A pool-cleaning robot rolls on two free wheels, and each needs a soft running surface that grips wet vinyl or tile without marking it; 60,000 are needed a year. Measured from the wheel's inner side, the ASA rim is 99 mm across at 0 and 98.2 mm at 24 mm, where it ends in a land 1.5 mm wide, and inside that land the wheel's face lies at 20 mm; there the rim is 94.8 mm across inside, and the corner is rounded with 1.2 mm. The axle runs 52.5 mm above the floor, the wheel well leaves room to a radius of 55 mm and a width of 30 mm, and the surface must bear 85 N when the full robot is set down on one wheel, in chlorinated water and sun.

The axle height fixes the running radius at 52.5 mm, which leaves about 3 mm over the rim. That suits a TPE tyre moulded straight onto the wheel: nothing to stretch on, and no glue. It wraps the rim's end and comes down on the face inside it, so the wheel's outer edge is soft, and the rim is gripped from both sides. The rim has no undercut, and its draft would let the tyre slide off outward, so the bond must hold it: the TPE has to be a grade made to bond to ASA.

The tread is widest at 21 mm from the inner side, where the mould parts, and falls by 0.25 mm toward the inner edge as draft. For wet grip, 24 grooves 1.6 to 2 mm wide and about 0.8 mm deep run in from that edge and stop at 20 mm, so they draw with the tread. The outer corner is rounded with 2.5 mm. A fine ring runs round the side wall.

The part in build123d (millimetres):

```python
"""Tyre."""

from build123d import *

DRAFT = 0.6  # degrees, on the grooves of the tread
CORNER_R = 1.2  # of the edge that fills the corner between the wheel's rim and face
WHEEL_R = 52.5
WHEEL_W = 27
RIM_R, RIM_H, LIP_R, FACE_H = 49.5, 24, 45, 20  # the wheel's rim runs on inside the tyre
RIM = [(RIM_R, 0), (RIM_R - 0.4, RIM_H), (RIM_R - 1.9, RIM_H), (RIM_R - 2.1, FACE_H)]
TREAD_GROOVES = 24
SIDE_RING_R = 48

with BuildPart() as tyre:
    with BuildSketch(Plane.XZ) as section:
        Polygon((WHEEL_R - 0.25, 0), (WHEEL_R, WHEEL_W - 6), (WHEEL_R - 0.3, WHEEL_W), (LIP_R + 0.5, WHEEL_W), (LIP_R, FACE_H), *RIM[::-1], align=None)
        fillet(section.vertices().group_by(Axis.Y)[-1].sort_by(Axis.X)[-1], 2.5)
        fillet(section.vertices().sort_by_distance(RIM[-1])[0], CORNER_R)
        with Locations((SIDE_RING_R, WHEEL_W)):  # a fine ring runs round the side wall
            Circle(0.6, mode=Mode.SUBTRACT)
        fillet(section.vertices().group_by(Axis.Y)[-1].sort_by(Axis.X)[0], 1)
    revolve(axis=Axis.Z)
    with BuildSketch(), PolarLocations(WHEEL_R, TREAD_GROOVES, start_angle=180 / TREAD_GROOVES):  # the tread
        Rectangle(2, 2)
    extrude(amount=WHEEL_W - 7, taper=DRAFT, mode=Mode.SUBTRACT)

result = tyre.part
```
